The breaker stands on four tall legs. Its front and rear faces each need a crossed pair of diagonals to stop the legs leaning sideways. One design should serve for all four diagonals.

On each face the legs have M16 holes 2,480 mm apart, at 115 and 1,075 mm above ground, in flanges 10 mm thick. One diagonal of a pair lies inside the flanges and the other outside. Where they cross, a 10 mm spacer and a further M16 bolt join them. Toward the corner, the leg's other flange begins 50 mm beyond the bolt.

The load comes from one outer line pulling alone, which twists the frame: 1,250 N x 1.92 m / 2.3 m = 1.04 kN sideways on each face, from either side. Assume that one diagonal takes it all. They stand in the open, in heavy pollution. Annual quantity: 1,200.

The load can come from either side, so each diagonal must also work in compression: 1.04 x 1,330 / 1,240 = 1.1 kN. That rules out a thin flat. A 65 x 6 mm bar, held at the crossing, would buckle at π² x 210,000 x 1,170 / 1,330² = 1.4 kN, which is too close. An angle of 65 x 65 x 6 mm has the second leg to keep it straight.

It is S235, sawn, drilled in a jig and galvanised. The three 18 mm holes lie on the middle of the flat leg: one at the centre and one 1,330 mm to each side, from √(1,240² + 480²).

The other leg always points away from the frame's legs, so the same piece fits inside and outside. The ends run 25 mm past the holes, which leaves 15 mm to the leg's other flange.

CAD program (build123d, mm):

```python
"""End brace."""

from math import hypot
from build123d import *

Y = Vector(0, 1, 0)
STANDING = (Align.CENTER, Align.CENTER, Align.MIN)
CLEARANCE = {4: 4.5, 5: 5.5, 6: 6.6, 8: 9, 10: 11, 12: 13.5, 16: 18, 20: 22}
FRAME_X = 1300
LEG_GAUGE = 60
POST_X = FRAME_X - LEG_GAUGE
BRACE = 65
BRACE_T = 6
BRACE_END = 25
BRACE_LOW = 115
BRACE_HIGH = 1075
BRACE_RISE = (BRACE_HIGH - BRACE_LOW) / 2


def outline(points, plane=Plane.XY):
    """A closed outline; a third number rounds that corner, or, if negative, chamfers it."""
    with BuildSketch(plane) as sketch:
        Polygon(*[point[:2] for point in points], align=None)
        for u, v, size in [point for point in points if len(point) == 3]:
            (fillet if size > 0 else chamfer)(sketch.vertices().sort_by_distance((u, v, 0))[0], abs(size))
    return sketch.sketch


def boss(diameter, places, way, length, mode=Mode.ADD):
    with Locations(*[Plane(place, z_dir=way).location for place in places]):
        Cylinder(diameter / 2, length, align=STANDING, mode=mode)


def drill(diameter, places, way, depth):
    boss(diameter, places, way, depth, Mode.SUBTRACT)


def angle_section(size, wall):
    return [(0, 0), (size, 0), (size, wall), (wall, wall), (wall, size), (0, size)]


half = hypot(POST_X, BRACE_RISE)
with BuildPart() as brace:
    extrude(outline([(y, z - BRACE / 2) for y, z in angle_section(BRACE, BRACE_T)], Plane.YZ), half + BRACE_END, both=True)
    drill(CLEARANCE[16], [(x, 0, 0) for x in (-half, 0, half)], Y, BRACE_T)

result = brace.part
```
